Please draw the straight link between a robot's elbow and wrist. Both neighbours are 76.2 mm across where they meet it and stand 238 mm apart; the outside should run through flush, since a hose holder is strapped round it.

Each neighbour reaches 30 mm into the link with a seat 70.1 mm in diameter. Each seat has two M3 threads at 90° and 270°, 14 mm from the link's end. The wrist's seat has an M4 thread as well, at 325° and the same distance, for an earthing lead screwed on from outside. Angles run anticlockwise as seen from the wrist.

The elbow can put 204 N m of bending into the link. For accuracy, a 49 N load 475 mm from the elbow end should sink no more than 0.1 mm through the link's own bending. Cables run inside. It gets welding spatter and splashes. Volume is 500 a year.

A round tube is stiff in every direction and can be bought near size: 76.2 × 3.18 mm in 6061-T6, sawn to 238 mm. With I = 487,000 mm⁴ the 49 N load turns the far end by about 0.12 mrad, and the load sinks by about 0.05 mm.

Both ends are bored to 70.2 mm for 31 mm. This leaves 0.1 mm on the diameter for adhesive and a wall of 3.0 mm. There the elbow's 204 N m give 204,000 / 12,150 mm³ = 17 MPa before the screw holes, far below the alloy's 240. The glue sees about 1.8 MPa.

Two M3 screws at each end back up the bond. They are countersunk, 7.1 mm across, so they don't stand proud of the flush outside; about 1.1 mm of straight hole remains under each cone. One plain 4.5 mm hole at the wrist end takes the earthing screw.

The part in build123d (millimetres):

```python
"""Forearm tube."""

from math import pi
from types import SimpleNamespace
from build123d import *

FOREARM = 376  # J3 to J4
BREAK = 0.3  # broken edge
LEAD_IN = 0.5  # chamfer of bores and spigots
SPOT = 1  # depth of a spot face on a casting
CLEAR = {2: 2.4, 2.5: 2.9, 3: 3.4, 4: 4.5, 5: 5.5, 6: 6.6, 8: 9, 12: 13.5}
MODULE_SIZES = dict(  # (J1 to J3, J4 to J6)
    name=("Large", "Small"),
    dia=(120, 76), nose=(66, 45),  # housing, and its end at the output
    port_d=(117, 74), port=(66, 50),  # side port, and its shoulder
    rim=(45, 31.5), slant=(15, 11),  # the cap's seat: height on the axis, angle
    crease_z=(-24, -22), crease_r=(65, 54),  # the arched step above the output
    cap_top=(82, 60), cap_round=(8, 5), well=(7.4, 6.4),
    seam=(8.5, 7.5), band_d=(118, 75.4), band_bore=(112.2, 70.9),  # rubber band between two links, as moulded
    wall=(4.5, 3.5), cap_wall=(2.5, 2), pocket=(46, 29), window=(56, 36),  # walls; the port's floor and cable window
    lip_d=(108, 67), spigot_d=(100, 62), reach=(5, 5.5), ring_bore=(112.6, 70.5),  # a port takes the next output flange
    screw=(4, 3), port_screws=(10, 8), port_screw=(12, 8), output_screw=(25, 20), gear_screws=(12, 8), gear_screw=(45, 30),
    seam_dowel=((3, 10), (2.5, 6)), dowel_angles=((9, 63, 135, 189, 243, 297), (56, 191, 304)),  # unevenly spaced, so that a seam closes one way only
    frame=(25, 14), gear_d=(110, 70), gear_pcd=(102, 64), pitch_d=(63.5, 35.6), flex_wall=(0.8, 0.5), brim=(3, 2.5),  # strain wave unit
    spline_d=(85, 50), spline_w=(10, 6), output_pcd=(77, 44), output_thread=(8, 6), cam_w=(7, 4),
    race_d=(88, 53), race_w=(20, 14), roller=(3, 2),  # crossed roller bearing
    cord=(1.5, 1), front_oring=(67, 37), rear_oring=(91, 55),
    shaft_d=(30, 17), shaft_bore=(21, 11), hub_d=(28, 16), flat=(12.8, 7.2), tip_d=(25, 14), shoulder_d=(33, 19),  # motor shaft
    clip=(1.5, 1), clip_groove=(26.6, 15.2), ramp=(0.4, 0.2),  # DIN 471; rise of the cones that lead bearings and seal on
    stop_ring=((2.18, 0.64), (1.4, 0.46)), stop_groove=((28.9, 0.8), (16.3, 0.6)),  # spiral ring before the front bearing: wall and thickness; its groove
    bearing=("6806", "6803"), bearing_d=(42, 26), bearing_w=(7, 5), land_d=(33.8, 19.9), web_bore=(35, 21), wave=(2, 1.4),
    seal_d=(37, 23), tip_seal_d=(32, 20), seal_w=(4, 3),  # lip seals
    plate=(7, 4), boss_d=(58, 36), boss=(2, 2.5), seal_hub=(43, 26.4),  # front plate
    retainer=(3.04, 1.9), retainer_pcd=(50, 30.8), retainer_screw=((3, 12), (2, 8)),
    cartridge_screw=((2.5, 8), (2, 4)), cartridge_sink=(4, 2.5), stack_dowel=((3, 20), (2.5, 12)),  # they close and clock the motor cartridge
    carrier_d=(91, 55), carrier_flange=(6, 3), back_wall=(8, 5), ledge=(13, 8),  # motor carrier, and the housing's ledge for it
    stator_d=(85, 50), stack=(23, 14), coil=(5.5, 4), stator_rim=(2.2, 1.6), gap_d=(63, 35), rotor_bore=(51, 26), stack_z=(-15, -10),
    play=(0.08, 0.05),  # of the turned spigots in ports and housings
    shrink=(0.09, 0.08), tube_tight=(0.04, 0.03),  # interference of the stator, which lasts at 80 C, and of the cable tube
    coil_r=(37, 21.5), lead_hole=(7, 4.5), lead_slot=(12, 8), lead_angle=(210, 225),  # the motor's coils, and their leads' way between two gear screws
    star_r=(33, 18.5), star_root=(19, 13), tooth=((7, 2.6), (3.4, 2)), tooth_round=(4, 2), friction_d=(38, 26),  # brake wheel and its friction washers
    clutch_sheet=(0.5, 0.35), clutch_free=(1.4, 0.8), clutch_fitted=(1, 0.5),  # the disc spring that presses them
    brake=("Large brake", "Brake"), pin_tail=(5, 3), pin_shank=(7, 4), pin_collar=(13, 8), pin_stub=(4, 3),  # brake pin
    pin_reach=(5, 2), bush_d=(8, 5), bush_head=(11, 7), bush_tight=(0.035, 0.03),  # its tail's end below the carrier's back, and its bush
    spring_d=(8.5, 5.5), spring_wire=(0.5, 0.3), spring_free=(9.5, 9), spring_coils=(3.5, 4.5),  # 1.95 (0.65) N on the lifted pin, 1.07 (0.32) N on the dropped one
    solenoid_d=(16, 12), solenoid_top=(25, 22.5), solenoid_feet=(23, 19), pole=(21.5, 19.5), plunger_d=(7, 4.5),
    disc_d=(56, 28), pole_pairs=(64, 32), post_r=(38.5, 22.5), reader_post=(15, 14),  # code discs, and the reading board's standoffs
    tube_d=(19.05, 9.525), tube_wall=(1.6, 1.6), tube_seat=(18.5, 9),  # cable tube
    tube_bearing=("ET2418", "MR128"), tube_journal=(18, 8), tube_bearing_d=(24, 12), tube_bearing_w=(4, 3.5),  # its rear bearing
    loom_d=(3.8, 3),  # bore of the grommets that grip a loom at both ends of the tube
    pillar=(3, 2.5), pillar_r=(51, 31), pillar_h=(60, 46), post_h=(20, 14), board_r=(54.5, 34), notch=(9, 6),  # drive board
    port_plug=((21, -1), (12, 9)), tube_plug=((-38, -6), (-16, -6)), motor_plug=((-13, -25), (-11.5, -15.5)), brake_plug=((-9, 37), (-21, 17)),  # its sockets
    encoder_plug=((30, 24), (15.5, 18.5)), spare_plug=((-31, 8.5), (-23.5, 4)), reader_plug=(36, 18.5),
)
BOARD = 1.6
STAR = 1.9
STAR_LIFT = 4.1
FRICTION = 1
DISC = 4
DISC_LIP = 0.6
TUBE_FLAT = 0.25
READ_CHIP = 0.9
READ_GAP = 0.4
POLE_WIDTH, TRACK_GAP = 1.28, 3.6  # of the iC-MU's master track, and from it to the nonius track


def module(column):
    """One column of sizes, with the levels along the axis that follow from them."""
    j = SimpleNamespace(**{key: pair[column] for key, pair in MODULE_SIZES.items()})
    j.lip = j.seam - 0.5
    j.face_z = -j.nose - j.seam - j.reach
    j.tip_seal_z = -j.nose - 1.5 - j.seal_w
    j.tube_z = j.tip_seal_z - 1
    j.race_z = -j.nose + j.spline_w
    j.output_head_z = j.race_z + j.output_thread - 1 - j.output_screw
    j.cam_z = j.race_z - 0.3 - j.cam_w
    j.hub_z = j.race_z + 3
    j.gear_head_z = j.race_z + j.screw / 2
    j.brim_z = j.race_z + j.race_w + 1
    j.plate_z = j.brim_z + j.brim
    j.carrier_z = j.plate_z + j.plate
    j.retainer_z = j.carrier_z + j.boss
    j.front_bearing_z = j.retainer_z - j.bearing_w
    j.seal_z = j.front_bearing_z - 1.2 - j.seal_w
    j.seat_z = j.carrier_z + j.carrier_flange
    j.ledge_z = j.seat_z + j.ledge
    j.stack_top = j.stack_z + j.stack
    j.wall_z = j.stack_top + j.back_wall
    j.back_z = j.wall_z + j.back_wall
    j.star_z = j.back_z + STAR_LIFT
    j.clutch_z = j.star_z - FRICTION
    j.clutch_spring_z = j.star_z + STAR + FRICTION
    j.rear_clip_z = j.clutch_spring_z + j.clutch_fitted
    j.motor_disc_z = j.rear_clip_z + j.clip
    j.shaft_end = j.motor_disc_z + DISC
    j.tube_bearing_z = j.shaft_end - j.tube_bearing_w
    j.reader_z = j.shaft_end + READ_GAP + READ_CHIP
    j.post_z = j.reader_z - j.reader_post
    j.sensor_r = j.pole_pairs * POLE_WIDTH / pi - TRACK_GAP / 2
    j.output_disc_z = j.reader_z + BOARD + READ_CHIP + READ_GAP
    j.tube_end = j.output_disc_z + DISC - DISC_LIP
    j.tube_bore = j.tube_d - 2 * j.tube_wall
    j.tube_flat = j.tube_journal / 2 - TUBE_FLAT
    j.brim_bore = j.rear_oring - 2
    j.pillar_z = j.ledge_z - SPOT
    j.board_z = j.pillar_z + j.pillar_h
    j.pin_r = j.star_r + 0.5 + j.pin_shank / 2
    j.stop_groove_z = j.front_bearing_z - j.stop_ring[1] - 0.04
    j.spigot_thread = 2.25 * j.screw + 0.25
    return j


SMALL = module(1)
FOREARM_TUBE_D = 76.2
TUBE_WALL = 3.18
FOREARM_SEAT = 70.2
TUBE_LAP = 30
FOREARM_END = 10
FOREARM_SCREW_Z = 14
BEND_END = 78
FOREARM_TUBE = FOREARM - BEND_END - SMALL.port - FOREARM_END
DOWN = (Align.CENTER, Align.CENTER, Align.MAX)
CUT = Mode.SUBTRACT


def spaced(count, start=0):
    return [start + k * 360 / count for k in range(count)]


def around(r, angles, z):
    """Places on a cylinder, facing outward."""
    return [Rot(Z=a) * Pos(r, 0, z) * Rot(Y=90) for a in angles]


def chamfered(corners):
    """An outline from corners (r, z), or (r, z, chamfer)."""
    points = []
    for k, corner in enumerate(corners):
        here = Vector(corner[:2])
        if len(corner) == 2:
            points.append(here)
        else:
            points += [here + (Vector(other[:2]) - here).normalized() * corner[2] for other in (corners[k - 1], corners[(k + 1) % len(corners)])]
    return [(p.X, p.Y) for p in points]


def turn(corners, at=Location(), mode=Mode.ADD):
    """Revolves a half section about the z of a place."""
    with BuildSketch(Plane(at * Plane.XZ.location)) as half:
        Polygon(*chamfered(corners), align=None)
    return revolve(half.sketch, at.z_axis, mode=mode)


def drill(places, dia, depth):
    with Locations(*places):
        Cylinder(dia / 2, depth, align=DOWN, mode=CUT)


def forearm_screws(r, z):
    return around(r, spaced(2, 90), z)


def bonding_screw(r):
    return around(r, [215], FOREARM_END + FOREARM_SCREW_Z)


def tube_corners(dia, seat, length):
    bore, lap = dia / 2 - TUBE_WALL, TUBE_LAP + 1
    return [(seat / 2, 0, LEAD_IN), (dia / 2, 0, BREAK), (dia / 2, length, BREAK), (seat / 2, length, LEAD_IN),
            (seat / 2, length - lap), (bore, length - lap - 1), (bore, lap + 1), (seat / 2, lap)]


FOREARM_TUBE_SCREWS = forearm_screws(FOREARM_TUBE_D / 2, FOREARM_SCREW_Z) + forearm_screws(FOREARM_TUBE_D / 2, FOREARM_TUBE - FOREARM_SCREW_Z)
BONDING_HOLE = Pos(Z=FOREARM_TUBE + FOREARM_END) * Rot(Y=180) * bonding_screw(FOREARM_TUBE_D / 2)[0]
SINK_M3 = 7.1


def countersink(places):
    with Locations(*places):
        Cone(0, SINK_M3 / 2, SINK_M3 / 2, align=DOWN, mode=CUT)


with BuildPart() as tube:
    turn(tube_corners(FOREARM_TUBE_D, FOREARM_SEAT, FOREARM_TUBE))
    drill(FOREARM_TUBE_SCREWS, CLEAR[3], 5)
    countersink(FOREARM_TUBE_SCREWS)
    drill([BONDING_HOLE], CLEAR[4], 5)

result = tube.part
```
